Handle cover for two-handed hedge shears, one on each handle. Gardeners hold it in wet gloves, squeeze the two handles together, and also twist it to lock the handle's length.

What it has to do:

- Fit on the end of a powder-coated steel tube, 28.7 mm across the coat, open at the rear. The last 240 mm of the tube is free for it.
- Close the tube's end, but let air and water out.
- Pass on 150 N of sideways push, 200 N of pull along the tube and a 2.5 N m twist without creeping.
- Give a gloved hand its full width, with something to stop it sliding off the end.
- Stand sun and rain.

We need 200,000 a year.

EPDM rubber stands sun and rain and stays soft enough to grip. The bore is 28 mm, so it stretches by 0.7 mm over the tube, and glue does the rest. Over 122 mm of tube the bond area is about 11,000 mm²; 200 N of pull is only 0.02 MPa.

The grip is 126 mm long. It starts 31 mm across, swells to 37 mm in width at the middle but stays near 31 mm in height. That oval gives the hand something to twist against. The end flares to about 35 mm, so a wet glove doesn't slide off.

Two pads of 27 cross slots, up to 1.8 mm deep, give bite where the hand presses. Shallow flutes run between them. All of it leaves a split mould, and the grip is blown off its core with air.

The end wall is 2.5 mm thick inside a shallow dish, with a 3 mm hole for air and water.

The part in FreeCAD (millimetres):

```python
"""Grip."""

import FreeCAD as App
import Part
from FreeCAD import Vector
from math import cos, pi, radians, sin

OUTER_LEN = 299
CAP_LEN = 17
COLLAR_LEN = 6.5
GRIP_AT, GRIP_LEN, GRIP_D, FLARE_D, SWELL, SWELL_LEN = 200, 126, 31, 36, 3, 116
GRIP_BORE = 28  # stretched and glued on the tube
RINGS_AT, VENT_D, DISH_D, DISH = (5.5, 9.5), 3, 22, 1
SLOTS, SLOTS_FROM, SLOT_PITCH, SLOT_W, SLOT_DEPTH = 27, 22, 2.9, 1.7, 1.8
PAD_ANGLE, PAD_SPAN = 52, 76
FLUTE_AT, FLUTE_LEN, FLUTE_R, FLUTE_DEPTH = 64, 62, 7, 0.6
OUTER_AT = CAP_LEN + COLLAR_LEN


def grip_radii(z):
    """Half the grip's width and height: it swells sideways for the hand and flares at its end."""
    r = GRIP_D / 2 + (FLARE_D - GRIP_D) / 2 * (z / GRIP_LEN) ** 5
    return r + SWELL * sin(pi * min(z / SWELL_LEN, 1)) ** 2.5, r


def on_grip(z, angle, depth):
    a, b = grip_radii(z)
    return (a - depth) * sin(radians(angle)), (b - depth) * cos(radians(angle))


floor = OUTER_AT + OUTER_LEN - GRIP_AT
sections = [
    Part.Wire(Part.Ellipse(Vector(0, 0, z), *grip_radii(z)).toShape())
    for z in (GRIP_LEN * k / 12 for k in range(13))
]
grip = Part.makeLoft(sections, True, False, False, 8)
grip = grip.makeFillet(3, [max(grip.Edges, key=lambda e: e.CenterOfMass.z)])
grip = grip.makeFillet(0.6, [min(grip.Edges, key=lambda e: e.CenterOfMass.z)])
grip = grip.cut(Part.makeCylinder(GRIP_BORE / 2, floor))
grip = grip.cut(Part.makeCone(DISH_D / 2 - 2 * DISH, DISH_D / 2, DISH, Vector(0, 0, GRIP_LEN - DISH)))
grip = grip.cut(Part.makeCylinder(VENT_D / 2, GRIP_LEN))
for z in RINGS_AT:
    ring = Part.makeTorus(GRIP_D / 2 + 0.1, 0.5, Vector(0, 0, z))
    grip = grip.cut(ring)

slots = []
for k in range(SLOTS):  # two ribbed pads, widest in the middle
    z, full = SLOTS_FROM + k * SLOT_PITCH, sin(pi * (k + 3) / (SLOTS + 5))
    half, depth = PAD_SPAN / 2 * full ** 0.45, SLOT_DEPTH * full ** 0.8
    a, inner, b, outer = [
        Vector(*on_grip(z, angle, d), z - SLOT_W / 2)
        for angle, d in (
            (PAD_ANGLE - half, -0.1),
            (PAD_ANGLE, depth),
            (PAD_ANGLE + half, -0.1),
            (PAD_ANGLE, -3),
        )
    ]
    outline = Part.Wire([Part.Arc(a, inner, b).toShape(), Part.Arc(b, outer, a).toShape()])
    slot = Part.Face(outline).extrude(Vector(0, 0, SLOT_W))
    slots += [slot, slot.mirror(Vector(0, 0, 0), Vector(1, 0, 0))]
grip = grip.cut(slots)

axis = GRIP_D / 2 + FLUTE_R - FLUTE_DEPTH
ends = (FLUTE_AT - FLUTE_LEN / 2, FLUTE_AT + FLUTE_LEN / 2)
a, b = [Vector(axis - grip_radii(z)[1] - 0.05, 0, z) for z in ends]
profile = Part.Wire([  # a flute between the pads
    Part.Arc(a, Vector(FLUTE_R, 0, FLUTE_AT), b).toShape(),
    Part.makeLine(b, Vector(0, 0, ends[1])),
    Part.makeLine(Vector(0, 0, ends[1]), Vector(0, 0, ends[0])),
    Part.makeLine(Vector(0, 0, ends[0]), a),
])
flute = Part.Face(profile).revolve(Vector(0, 0, 0), Vector(0, 0, 1), 360)
for y in (axis, -axis):
    grip = grip.cut(flute.translated(Vector(0, y, 0)))

result = grip
Part.show(result)
```
